- Job: holds a sprung steadying castor inside the skirt of a driverless pallet truck, one each side.
- Datum: the truck's steering axis, x toward the forks, y outboard. The castor swivels at x -20, y 238.
- Castor: top plate 108 x 96 mm and 6 mm thick, four M8 screws at 88 (x) by 76 (y), put in from below. Up to 12 mm of shims lie between. The wheel trails the swivel by 36 mm and can swing to any side. The shelf's underside is 157 mm above the floor.
- Skirt's inner face: a side through (-25, 329) that splays 3° outward toward the forks; a corner of radius 124 about (-18, 206); a short flat; then a bow of radius 894 about (724, 0).
- Keep outside a 150 mm radius round the steering axis, where the drive unit turns, and ahead of x 80.
- Load: 0.5 kN normally, 0.8 kN at full spring travel, 2.9 kN if the castor bottoms.
- 1200 a year, indoors.

The shelf is a bracket held along its outer edge, and the bottomed castor is its worst case. I cut it from 12.7 mm mild steel plate, which welds straight to the skirt.

Its outer edge follows the skirt round the corner, so the seam holds it on two sides. Inboard it stops at y 184 and toward the forks at x 42. That covers the castor's plate with 6 and 8 mm to spare and stays clear of the drive unit.

When the truck turns, the wheel can trail inboard, 36 mm beyond the swivel. If the straight side seam alone held the shelf, over 67 mm, 2.9 kN on a 129 mm arm would then give 208 MPa, against a yield of 235 MPa; the seam round the corner relieves it.

The four holes are tapped M8 right through. The thickness gives 1.6 diameters of thread, so nobody has to hold a nut above the shelf when shims are changed. With through threads and no bend, the plate can also be turned over, and one blank serves both sides.

The model, in CadQuery:

```python
"""Castor shelf."""

import math
import cadquery as cq

T6 = 6.35
T13 = 12.7
NOSE_PLAN = (-176, 900, 14, 130, 3)
PLAN_FLAT = 20  # straight between bow and corner
WALL_X = 190
BRIDGE_Y = 350
CASTOR_AT = (-20, 238)
CASTOR_HOLES = (88, 76)


def polar(radius, degrees):
    return cq.Vector(radius * math.cos(math.radians(degrees)), radius * math.sin(math.radians(degrees)))


def corners(x0, x1, y0, y1):
    return (x0, y0), (x1, y0), (x1, y1), (x0, y1)


def corner_centre(shape):
    front, bow, angle, corner, _ = shape
    return cq.Vector(front + bow, 0) + polar(bow - corner, 180 - angle) + polar(PLAN_FLAT, 90 - angle)


def side_y(x, shape=NOSE_PLAN):
    """Half the width of a plan outline at x, on its straight side."""
    start = corner_centre(shape) + polar(shape[3], 90 + shape[4])
    return start.y + (x - start.x) * math.tan(math.radians(shape[4]))


def plan(shape, grow, rear):
    """Bow, corners and sides of a plan outline, grown all round, from the far side's end to the near side's."""
    front, bow, angle, corner, splay = shape
    centre = corner_centre(shape)
    bow_end = cq.Vector(front + bow, 0) + polar(bow + grow, 180 - angle)
    turn = [centre + polar(corner + grow, a) for a in (90 + splay, (270 + splay - angle) / 2, 180 - angle)]
    end = cq.Vector(rear, side_y(rear, shape)) + polar(grow, 90 + splay)
    far = [(p.x, p.y) for p in (end, *turn, bow_end)]
    near = [(x, -y) for x, y in far]
    return (
        cq.Workplane("XY")
        .moveTo(*far[0])
        .lineTo(*far[1])
        .threePointArc(far[2], far[3])
        .lineTo(*far[4])
        .threePointArc((front - grow, 0), near[4])
        .lineTo(*near[3])
        .threePointArc(near[2], near[1])
        .lineTo(*near[0])
        .close()
    )


corner_block = (
    cq.Workplane("XY")
    .polyline(corners(NOSE_PLAN[0], CASTOR_AT[0] + 62, CASTOR_AT[1] - 54, BRIDGE_Y))
    .close()
    .extrude(T13)
)

shelf = (
    plan(NOSE_PLAN, -T6, WALL_X)
    .extrude(T13)
    .intersect(corner_block)
    .faces(">Z")
    .workplane(origin=(*CASTOR_AT, T13))
    .rarray(*CASTOR_HOLES, 2, 2)
    .hole(8)
)

result = shelf
```
